- Sits on a small servo motor's shaft and drives the first wheel at 4.8:1.
- Datum: the end nearer the motor, z away from it, mm.
- Shaft Ø1.5, with a straight knurl of 18 ridges, Ø1.6 over the ridges, from z 0 to 1.7. The shaft ends at z 2.
- Wheel: glass-filled PBT, 48 teeth, module 0.3, 20°, tip Ø14.76, 8.7 away, z 0.2–1.2.
- Fixed deck at z −0.1. A hood, open toward the wheel, surrounds the pinion at radius 2.2 or more, with its roof at z 2.4.
- 4.3 mN·m at stall, 12,900 rpm, reversing all the time.
- 100,000 a year, −10 to 50 °C.

48 teeth at 4.8:1 call for a 10-tooth pinion. At module 0.3 that leaves only 0.5 mm between tooth root and bore, and this thin ring must grip the shaft for good. Plastic would creep and let go, so the pinion is brass.

A blank is turned and drilled from bar, then hobbed. The teeth run straight through from end to end, with no shoulder in the hob's way.

The bore is a plain 1.5 mm. The knurl's ridges stand 0.05 mm proud and cut their own grooves as the pinion is pressed on, so it needs no key or glue.

A profile shift of +0.4 thickens the teeth at the root, with a tip diameter of 3.84 mm. The length of 2 mm covers the 1 mm wheel with some to spare at both ends and stays 0.4 mm under the roof.

The part in CadQuery (millimetres):

```python
"""Motor pinion."""

from math import acos, cos, pi, radians, sin, tan
import cadquery as cq

PINION_L, PINION_BORE = 2, 1.5
STAGES = [
    (0.3, 10, 48, 20, 0.4, 3.84, 14.76, 0.09),
    (0.4, 8, 37, 22.5, 0.4, 4.28, 15.6, 0.07),
    (0.45, 9, 31, 25, 0.35, 5.18, 14.88, 0.05),
    (0.6, 9, 26, 22.5, 0.35, 6.95, 17, 0.05),
]
MOTOR_CENTRES, PIN_CENTRES, OUTPUT_CENTRES = 8.7, 9.1, 10.8  # between the axes of meshing gears; the first is this pinion's
PINION_FOOT = 0.25
CENTRES = [MOTOR_CENTRES, PIN_CENTRES, PIN_CENTRES, OUTPUT_CENTRES]


def polar(radius, angle):
    return radius * cos(angle), radius * sin(angle)


def involute(base_r, radius):
    """The angle through which an involute has turned at this radius."""
    roll = acos(min(base_r / radius, 1))
    return tan(roll) - roll


def gear_outline(teeth, base_r, half_base, foot_r, tip_r, tooth_at):
    """Involute teeth, 2 x half_base radians thick on the base circle; below foot_r one round joins flank to flank. One tooth points to tooth_at degrees."""
    step = 2 * pi / teeth
    flank = [(r, half_base - involute(base_r, r)) for r in (foot_r + (tip_r - foot_r) * (k / 6) ** 1.5 for k in range(7))]
    half_gap = step / 2 - flank[0][1]
    lean = half_gap + acos(min(base_r / foot_r, 1))
    root_r = foot_r * (cos(half_gap) - sin(half_gap) * (1 - sin(lean)) / cos(lean))
    outline = cq.Workplane("XY")
    for tooth in range(teeth):
        middle = radians(tooth_at) + tooth * step
        rise = [polar(r, middle - half) for r, half in flank]
        fall = [polar(r, middle + half) for r, half in reversed(flank)]
        outline = (
            outline.spline(rise)
            .threePointArc(polar(tip_r, middle), fall[0])
            .spline(fall)
            .threePointArc(polar(root_r, middle + step / 2), polar(foot_r, middle + step / 2 + half_gap))
        )
    return outline.close()


def pinion_base(stage):
    """The pinion's base radius, and half the angle of a tooth there."""
    module, teeth, _, angle, shift, *_ = STAGES[stage]
    alpha = radians(angle)
    return module * teeth / 2 * cos(alpha), (pi / 2 + 2 * shift * tan(alpha)) / teeth + tan(alpha) - alpha


def pinion_outline(stage, toward):
    """A tooth faces the wheel."""
    module, teeth, *_, tip_d, wheel_d, _ = STAGES[stage]
    return gear_outline(teeth, *pinion_base(stage), CENTRES[stage] - wheel_d / 2 + PINION_FOOT * module, tip_d / 2, toward)


pinion = (
    pinion_outline(0, 0)
    .extrude(PINION_L)
    .cut(cq.Workplane("XY").circle(PINION_BORE / 2).extrude(PINION_L))
)

result = pinion
```
